This is the upper surface of a drone's detachable right wing panel, and together with the lower one it keeps the panel from twisting; 60 a year. From the spar's axis at the panel's root, the leading edge runs from 78 to 59 mm ahead and the trailing edge from 189 to 138 mm behind over a length of 822 mm, with the top 28 mm above the flat underside at the root and 21 at the tip. It lies on ribs 57 to 88 mm apart, begins on a nose strip 8 mm behind the section's front corner, starts 3.4 mm outboard of the root, and leaves room for an aileron 485 mm long, centred at 450 and hinged 51.5 mm ahead of the trailing edge. The panel lifts 95 N in a gust, and field stations must be able to patch it with hand tools and ordinary glue.

Patching with a saw and glue points to plywood. I use three-ply birch, 0.8 mm thick, with its grain at 45 degrees to the span, where it is stiffest against twist.

The outline is cut flat by laser, then wetted and rolled hot. Most of the surface curves at 150 mm radius or more and bends easily. Just behind the nose it turns at 18 mm, and that is why it needs water and heat. It does not go round the leading edge itself, where plywood would split; it stops in the nose strip's rebate and lies flush there.

The aileron's cut-out is 488 mm long, 1.5 mm clear at each end, and its front edge is 0.75 mm ahead of the hinge line. The rest runs in one piece from root to tip, with no joint to interrupt the shear.

CAD program (CadQuery, mm):

```python
"""Outer top skin right."""

import math
import cadquery as cq

BOND = 0.1  # glue line
FOIL = [(1, 0), (0.08, 0), (0, 0.028), (0.06, 0.074), (0.165, 0.096), (0.33, 0.102), (0.565, 0.082)]
FOIL_RADII = [24, 4, 18, 150, 320, 540]
NOSE_RUN, TAIL_RUN = 4.4, 9.2  # by which the sharp corners lie outside the chord
SEAM = 8  # from the nose corner to the rebates in which the skins begin
SKIN = 0.8  # three-ply birch, grain at 45 degrees to the span
PANEL_START = 3.4
PANEL_END = 822
OUTER = ((0, 78, -189), (PANEL_END, 59, -138))
AILERON_AT, AILERON_L, AILERON_CHORD = 450, 485, 51.5
HINGE_GAP = 0.75
AILERON_SWEEP = math.degrees(math.atan((OUTER[1][2] - OUTER[0][2]) / PANEL_END))


def edges_at(plan, span):
    """Leading and trailing edge of a straight-tapered panel."""
    (a, *inner), (b, *outer) = plan
    return [p + (q - p) * (span - a) / (b - a) for p, q in zip(inner, outer)]


def foil_corners(plan, span, inset):
    """The section's sharp corners (x, z), inset from the outside."""
    front, back = edges_at(plan, span)
    chord = front + NOSE_RUN - back + TAIL_RUN
    points = [cq.Vector(front + NOSE_RUN - u * chord, h * chord, 0) for u, h in FOIL]
    normals = [cq.Vector(0, 0, 1).cross(b - a).normalized() for a, b in zip(points, points[1:] + points[:1])]
    return [p + (normals[k - 1] + normals[k]) * (inset / (1 + normals[k - 1].dot(normals[k]))) for k, p in enumerate(points)]


def skin_line(plan, span, inset):
    """Corners and radii of the top skin, from the trailing edge to its rebate in the nose strip."""
    outside, corners = foil_corners(plan, span, 0), foil_corners(plan, span, inset)
    radii, inward = [radius - inset for radius in FOIL_RADII], cq.Vector(0, 0, inset)
    aft = (outside[3] - outside[2]).normalized()
    seam = outside[2] + aft * (SEAM + BOND) - aft.cross(inward)
    fore = (outside[-1] - outside[0]).normalized()
    edge = outside[0] + fore * (TAIL_RUN / fore.x) + fore.cross(inward)
    return [edge, *corners[:2:-1], seam], radii[:1:-1]


def rounded_line(sketch, points, radii):
    """Continue a sketch from the first point to the last, with rounded corners."""
    for before, corner, after, radius in zip(points, points[1:], points[2:], radii):
        back, ahead = (before - corner).normalized(), (after - corner).normalized()
        half = back.getAngle(ahead) / 2
        run = radius / math.tan(half)
        start, end = corner + back * run, corner + ahead * run
        middle = corner + (back + ahead).normalized() * (radius / math.sin(half) - radius)
        sketch = sketch.lineTo(start.x, start.y).threePointArc((middle.x, middle.y), (end.x, end.y))
    return sketch.lineTo(points[-1].x, points[-1].y)


def skin(plan, start, end, openings):
    sections = []
    for span in (start + (end - start) * k / 4 for k in range(5)):
        points, radii = skin_line(plan, span, 0)
        inner_points, inner_radii = skin_line(plan, span, SKIN)
        sketch = cq.Workplane("XZ", origin=(0, -span, 0)).moveTo(points[0].x, points[0].y)
        sketch = rounded_line(sketch, points, radii).lineTo(inner_points[-1].x, inner_points[-1].y)
        sketch = rounded_line(sketch, inner_points[::-1], inner_radii[::-1]).close()
        sections.append(sketch.val())
    return cq.Workplane(obj=cq.Solid.makeLoft(sections, True)).cut(openings)


# Cut-out for the aileron, square to the hinge line
aileron_opening = (
    cq.Workplane("XY")
    .moveTo(HINGE_GAP - 40, 0)
    .rect(80, AILERON_L + 3)
    .extrude(50, both=True)
    .rotate((0, 0, 0), (0, 0, 1), AILERON_SWEEP)
    .translate((edges_at(OUTER, AILERON_AT)[1] + AILERON_CHORD, -AILERON_AT, 0))
)

result = skin(OUTER, PANEL_START, PANEL_END, aileron_opening)
```
